An aileron servo sits on a removable cover in the underside of a drone's left wing. Design what holds that cover in the skin.

From the middle of the cover, x forward and z outboard: the cover is 84 x 62 mm with 4 mm corners and 2 mm thick, and its outside must lie flush with the wing. The skin is 1.5 mm thick, gently curved, and has a window 0.5 mm larger all round. Four 2.9 x 9.5 mm tapping screws go through the cover at x = ±37, z = ±25. The servo and its posts stand on the cover's inner side and fill 63 x 54 mm about a point 0.5 mm inboard of the middle; they must lift out with it.

Inside the wing, foam can be cut back round the window. The nearest spar is 38 mm behind the cover's edge. The pushrod runs outside, 19 mm outboard of the middle and 25 mm below the cover's inner face, and pulls fore and aft with up to 167 N. 200 a year, outdoors.

The pull tries to tip the cover: 167 N x 25 mm / 74 mm is 56 N on one pair of screws, or 28 N each. It also loads them sideways: 167 N / 4 is 42 N each, and with the twist of 167 N x 19 mm the two outboard screws take 54 N each. Over 5 mm of full thread, 2.9 mm wide, that presses on the PA12 with 4 MPa, about a tenth of its strength. The skin's window gives those screws nothing to bite in, so this frame is bonded inside the skin and takes them.

A rim reaches 6 mm beyond the cover all round. Its outer face follows the inside of the curved skin, which gives an even glue line. Within the rim a ledge 7 mm thick supports the cover 2 mm below the wing's surface, with 0.4 mm of play at the edge. The opening is 64 x 55 mm, so servo and posts pass and the ledge stays widest fore and aft, where the screws are.

Under each screw an 8 mm boss brings the depth to 9 mm, enough for the 7.5 mm of screw that comes through the cover. The holes are 2.3 mm for thread-forming in plastic.

The curved face, ledge and bosses in one small piece would need a mould of its own, so at 200 a year it is printed in PA12 powder.

CAD program (FreeCAD, mm):

```python
"""Left cover frame.

Drawn about the servo's shaft, 10 mm aft and 19 mm outboard of the cover's middle: x forward, y out through the lower skin, z outboard.
"""

import math

import FreeCAD as App
import Part
from FreeCAD import Vector

LEFT = Vector(0, 1, 0)
BOND = 0.1
PILOT = 2.1  # for 2.9 tapping screws
ROOT, TIP, SPAN = (1737, 1215), (1646, 1333), 1220
UPPER, LOWER, SKIN = 0.085, 0.055, 1.5
WEDGE_FROM, WEDGE, EDGE = 0.7, 1.72, 0.8  # the section runs straight from 70% of the chord to a trailing edge 1.6 thick
SURFACE_CHORD = 80
AILERON_Y = 900
LINK = 90
SERVO_X = (-10, 30)
SERVO_BACK = -45
COVER_X, COVER_Z, COVER_Y, COVER_LAP = (-32, 52), (-50, 12), (11, 13), 6
COVER_SCREWS = [(x, z) for x in (-27, 47) for z in (-44, 6)]


def rod(d, start, way, length):
    return Part.makeCylinder(d / 2, length, start, way)


def block(xs, ys, zs):
    return Part.makeBox(xs[1] - xs[0], ys[1] - ys[0], zs[1] - zs[0], Vector(xs[0], ys[0], zs[0]))


def edges_at(y):
    return tuple(a + (b - a) * y / SPAN for a, b in zip(ROOT, TIP))


def depth_at(x, y, side):
    """From the chord plane to the outside of the upper (1) or lower (-1) skin."""
    lead, trail = edges_at(y)
    s = min(max((lead - x) / (lead - trail), 0), WEDGE_FROM)
    return (slope(side) * (x - trail) + EDGE) * math.sqrt(1 - (1 - s / WEDGE_FROM) ** 2)


def slope(side):
    return WEDGE * (UPPER if side > 0 else LOWER)


def foil_points(y, side, inset, count=20):
    """One side of the section, from the nose aft; it ends at the height EDGE."""
    lead, trail = edges_at(y)
    rise = slope(side)
    end = trail + inset / math.hypot(1, rise) / rise
    points = [Vector(lead - inset, y, 0)]
    for k in range(1, count + 1):
        x = lead - (lead - end) * (k / count) ** 2
        lean = math.atan2(depth_at(x - 0.01, y, side) - depth_at(x + 0.01, y, side), 0.02)
        z = side * round(depth_at(x, y, side) - inset * math.cos(lean), 6)
        points.append(Vector(x - inset * math.sin(lean), y, z))
    return points


def inner_foil(y):
    upper, lower = (foil_points(y, side, SKIN + BOND) for side in (1, -1))
    points = upper[:0:-1] + lower
    curve = Part.BSplineCurve()
    curve.interpolate(Points=points, Parameters=[float(k) for k in range(len(points))])
    return Part.Wire([curve.toShape(), Part.LineSegment(lower[-1], upper[-1]).toShape()])


def panel_room():
    return Part.makeLoft([inner_foil(y) for y in (0, SPAN)], True, True)


def hinge_line(y):
    """On a hinge parallel to the trailing edge: Y along it, X forward."""
    sweep = math.atan2(TIP[1] - ROOT[1], SPAN)
    return App.Placement(
        Vector(edges_at(y)[1] + SURFACE_CHORD / math.cos(sweep), y, 0),
        App.Rotation(Vector(0, 0, 1), -math.degrees(sweep)),
    )


def servo_seat():
    """The servo's place in the panel, one link ahead of the hinge, with its cover flush in the lower skin."""
    hinge = hinge_line(AILERON_Y)
    spots = [hinge.multVec(Vector(LINK + x, sum(COVER_Z) / 2, 0)) for x in COVER_X]
    rear, fore = (depth_at(p.x, p.y, -1) for p in spots)
    lean = math.atan2(fore - rear, COVER_X[1] - COVER_X[0])
    z = COVER_Y[1] / math.cos(lean) - rear + COVER_X[0] * math.tan(lean)
    turn = App.Rotation(Vector(0, 1, 0), math.degrees(lean)) * App.Rotation(Vector(1, 0, 0), -90)
    return hinge * App.Placement(Vector(math.sqrt(LINK ** 2 - z ** 2), 0, z), turn)


def cover_slab(grow, start, end):
    """The cover's outline, grown all round, from y = start to y = end."""
    slab = block(
        (COVER_X[0] - grow, COVER_X[1] + grow),
        (start, end),
        (COVER_Z[0] - grow, COVER_Z[1] + grow),
    )
    corners = [e for e in slab.Edges if e.BoundBox.YLength > (end - start) / 2]
    return slab.makeFillet(4 + grow, corners)


frame = cover_slab(COVER_LAP, 4, COVER_Y[1] + 2)
frame = frame.common(panel_room().transformed(servo_seat().inverse().toMatrix()))
frame = frame.cut(cover_slab(0.4, COVER_Y[0], 20))
for x, z in COVER_SCREWS:
    frame = frame.fuse(rod(8, Vector(x, 2, z), LEFT, 6)).removeSplitter()
    frame = frame.cut(rod(PILOT + 0.2, Vector(x, 0, z), LEFT, 12))
frame = frame.cut(block((SERVO_X[0] - 12, SERVO_X[1] + 12), (0, 20), (SERVO_BACK - 2, 8)))

result = frame.removeSplitter()
Part.show(result)
```
